- Hangs the middle stage of a telescopic column in a 5 mm steel rope, so that the stage follows at half speed.
- It turns on a fixed steel pin of 15.97 mm between two cheeks 25 mm apart.
- Both falls of the rope hang vertically, 50 mm either side of the pin's axis.
- On one side the inner stage slides past, 55 mm from the axis. Below, an 8 mm keeper bar has its centre 58 mm from the axis.
- Load on the pin is about 1 kN. The rope runs at up to 0.125 m/s.
- It should need no greasing: the place is hard to reach.
- 12 a year.

Load and speed are low and nobody will grease it, so the sheave runs on its pin without a bearing. Acetal does that dry. The pressure is 1,000 N / (16 × 24 mm) = 2.6 MPa, at 0.02 m/s of rubbing speed.

The falls fix the rope's pitch diameter at 100 mm, so the groove's root is 95 mm. The rim is 106 mm: 2 mm clear of the sliding stage and 1 mm clear of the keeper, too little for a slack 5 mm rope to escape. The groove opens from 4 to 9 mm.

The bore is 16.12 mm, which gives 0.15 mm of play on the pin. The width of 24 mm leaves 0.5 mm at each cheek. For a dozen a year it is turned from bar, with bore and groove in one chucking so that they run true.

CAD program (build123d, mm):

```python
"""Stage sheave, drawn lying flat: the pin's axis is z, and the origin is in the middle of the width."""

from functools import cache
from build123d import *

EASY = 0.12
SYNC_D = 100
SYNC_ROPE = 5
SYNC_W = 24
PIN_D = 16


def outline(points, radius=0, plane=Plane.XY):
    with BuildSketch(plane) as sketch:
        with BuildLine():
            Polyline(*points, close=True)
        make_face()
        if radius:
            fillet(sketch.vertices(), radius)
    return sketch.sketch


def half_section(*corners):
    """The section of a turned piece through (r, z), or (r, z, chamfer)."""
    points = []
    for k, corner in enumerate(corners):
        here = Vector(corner[:2])
        beside = (corners[k - 1], corners[(k + 1) % len(corners)])
        points += [here + (Vector(n[:2]) - here).normalized() * corner[2] for n in beside] if len(corner) > 2 else [here]
    return outline(points, plane=Plane.XZ)


@cache
def make_stage_sheave():  # the steel pin is 0.03 under 16, and the rest of the play is in the bore
    bore, root, rim, half = (PIN_D + EASY) / 2, (SYNC_D - SYNC_ROPE) / 2, SYNC_D / 2 + 3, SYNC_W / 2
    with BuildPart() as piece:
        revolve(half_section((bore, -half, 0.5), (rim, -half, 1), (rim, -4.5), (root, -2), (root, 2), (rim, 4.5), (rim, half, 1), (bore, half, 0.5)), Axis.Z)
    return piece.part


result = make_stage_sheave()
```
